In a welding gun, this part takes the weld current from the transformer to the fixed electrode's holder. Both contact faces lie in one plane. The datum is the midpoint between the transformer's two screws; distances run down from there.
- Transformer terminal: 56 mm wide, ending 18 mm below the datum, with two M10 threads 28 mm apart.
- Holder: contact face from 120 mm down, with two M10 threads 28 mm apart at 142 mm. The face is the floor of a channel 56 mm wide.
- Room: the transformer's body begins 28 mm above the datum; an insulating pad begins 173 mm below it.
- Current: the same as in the other pole's flexible lead, which is 500 mm² of copper.
- Conical washers keep up the contact pressure.
- Water drips and spatter; 1,000 a year.

With both contacts in one plane, the shortest path is a straight flat bar. It is laser-cut from copper, drilled and tumbled, and needs no bend.

The other pole's lead sets the section. A bar 52 mm wide and 10 mm thick has 520 mm², slightly more than the lead, so it makes no more heat for its length. The width leaves 2 mm each side in the holder's channel. Over the free 102 mm between contacts its resistance is 0.0175 × 0.102 / 520 × 10⁶ = 3.4 µΩ.

It is 182 mm long. The ends run 18 mm past the upper screws and 22 mm past the lower ones, for contact area, and still clear the transformer and the pad by about 10 mm.

Two 11 mm holes at each end take the M10 screws. Their play lets the bar settle flat on both faces before it is tightened. The faces stay bare. Paint would add resistance; silver plating wouldn't, but copper that is cleaned just before it is screwed down does without it.

The model, in OpenSCAD:

```openscad
// Busbar. Its contact faces lie at x = 0, and z points up; the datum between the transformer's screws is at y = 0, z = -88.

$fn = 96;
eps = 0.01;

CLEAR = 11;  // M10

HOLDER_Z = -508;
CONTACT_SCREWS = [for (u = [-14, 14]) [u, 278]];
BUSBAR_SCREWS = [for (u = [-14, 14]) [u, -88]];
BUSBAR_T = 10;


module oblong(u0, u1, v0, v1, radius) {
    offset(r = radius)
        offset(delta = -radius)
            translate([u0, v0])
                square([u1 - u0, v1 - v0]);
}


module clear(places, d, depth) {
    for (place = places)
        translate([place[0], place[1], -eps])
            cylinder(d = d, h = depth + 2 * eps);
}


rotate([90, 0, 90])
    difference() {
        linear_extrude(BUSBAR_T)
            oblong(-26, 26, HOLDER_Z + 256, -70, 4);
        clear(BUSBAR_SCREWS, CLEAR, BUSBAR_T);
        translate([0, HOLDER_Z, 0])
            clear(CONTACT_SCREWS, CLEAR, BUSBAR_T);
    }
```
